- Job: presses four 5 mm thick arms down on the bottom plate of a racing quadcopter, and carries the circuit boards above.
- Datum: plate centre, y to the nose.
- Inner arm screws: M3 at (±4.5, ±19.6), coming from below. No nut can be reached above them.
- Outer arm screws: M3 at (±14, ±27), passing through into standoffs with 5.4 mm end faces that rest on this part.
- Board screws: M3 at (±12.75, ±12.75), heads below, standing upright by themselves while the boards are fitted.
- Load: 630 N pull on an inner screw when a motor is knocked.
- Outdoors, with vibration from four rotors. Every gram counts.
- Number needed: 1,500 a year.

Eight screws must hold in the plate itself, so thread depth sets the thickness. At 3 mm, an M3 thread has six turns to carry the 630 N. 7075-T6 gives strong threads at low mass.

The inner arm screws and the board screws get tapped holes. The board screws therefore stand upright before any board is on. The four standoff screws pass through 3.2 mm holes.

The middle carries little, so a 19 by 29 mm window takes it out, with 4 mm corner radii. It leaves about 2.1 mm beside the board screws' threads, and 1.6 mm at the chamfered upper edge, the thinnest place. Nose and tail are notched between the standoffs, which removes more metal.

The plate is milled and tapped from sheet in one set-up, with 0.5 mm chamfers on the upper edges, then anodised.

The model, in CadQuery:

```python
"""Clamp plate."""

import math
import cadquery as cq

DIAGONAL = 208
SPAN = DIAGONAL / 2 / math.sqrt(2)  # each motor axis from the centre lines
POST_X, POST_Y = 14, 27  # standoffs; each arm runs from its motor through one
ARM_ANGLE = math.degrees(math.atan2(SPAN - POST_Y, SPAN - POST_X))
CLAMP_T = 3
M3 = 3
M3_CLEAR = 3.2
ROOT_PITCH = 12  # from the standoff to the inner root screw
CLAMP_EDGE = 0.5
CLAMP_QUARTER = [(15.5, 9, 3), (20, 13, 2), (20.2, 31.3, 2), (17.2, 35.8, 2), (13.2, 36, 3)]
CLAMP_NOTCH = (0, 27.6, 8)
CLAMP_WINDOW = (19, 29, 4)
STACK = 25.5
SIGNS = [(1, -1), (1, 1), (-1, 1), (-1, -1)]  # rotors 1 to 4: rear right, front right, front left, rear left
ROOT_X = POST_X - ROOT_PITCH * math.cos(math.radians(ARM_ANGLE))
ROOT_Y = POST_Y - ROOT_PITCH * math.sin(math.radians(ARM_ANGLE))


def four(x, y):
    return [(sx * x, sy * y) for sx, sy in SIGNS]


def both_sides(half):
    """The right half of an outline, rear to front, and its mirror image."""
    return half + [(-x, *rest) for x, *rest in half[::-1] if x]


def four_ways(quarter):
    return both_sides([(x, -y, r) for x, y, r in quarter[::-1]] + quarter)


def corner_arcs(corners):
    """For each corner of an outline: where its radius starts, its middle and its end."""
    arcs = []
    for k, (x, y, r) in enumerate(corners):
        here = cq.Vector(x, y)
        a, b = ((cq.Vector(*corners[i % len(corners)][:2]) - here).normalized() for i in (k - 1, k + 1))
        half = a.getAngle(b) / 2
        arcs.append((here + a * (r / math.tan(half)), here + (a + b).normalized() * (r / math.sin(half) - r), here + b * (r / math.tan(half))))
    return arcs


def outline(corners):
    """The closed wire of an outline with rounded corners."""
    arcs = corner_arcs(corners)
    last = arcs[-1][2]
    wire = cq.Workplane("XY").moveTo(last.x, last.y)
    for start, middle, end in arcs:
        wire = wire.lineTo(start.x, start.y).threePointArc(middle, end)
    return wire.close()


CLAMP_OUTLINE = four_ways(CLAMP_QUARTER + [CLAMP_NOTCH])

width, length, radius = CLAMP_WINDOW
window = cq.Workplane("XY").rect(width, length).extrude(CLAMP_T).edges("|Z").fillet(radius)

plate = (
    outline(CLAMP_OUTLINE)
    .extrude(CLAMP_T)
    .cut(window)
    .faces(">Z")
    .edges()
    .chamfer(CLAMP_EDGE)
)
plate = (
    plate.faces(">Z")
    .workplane(origin=(0, 0, 0))
    .pushPoints(four(POST_X, POST_Y))
    .hole(M3_CLEAR)
)
plate = (
    plate.faces(">Z")
    .workplane(origin=(0, 0, 0))
    .pushPoints(four(ROOT_X, ROOT_Y) + four(STACK / 2, STACK / 2))
    .hole(M3)  # tapped
)

result = plate
```
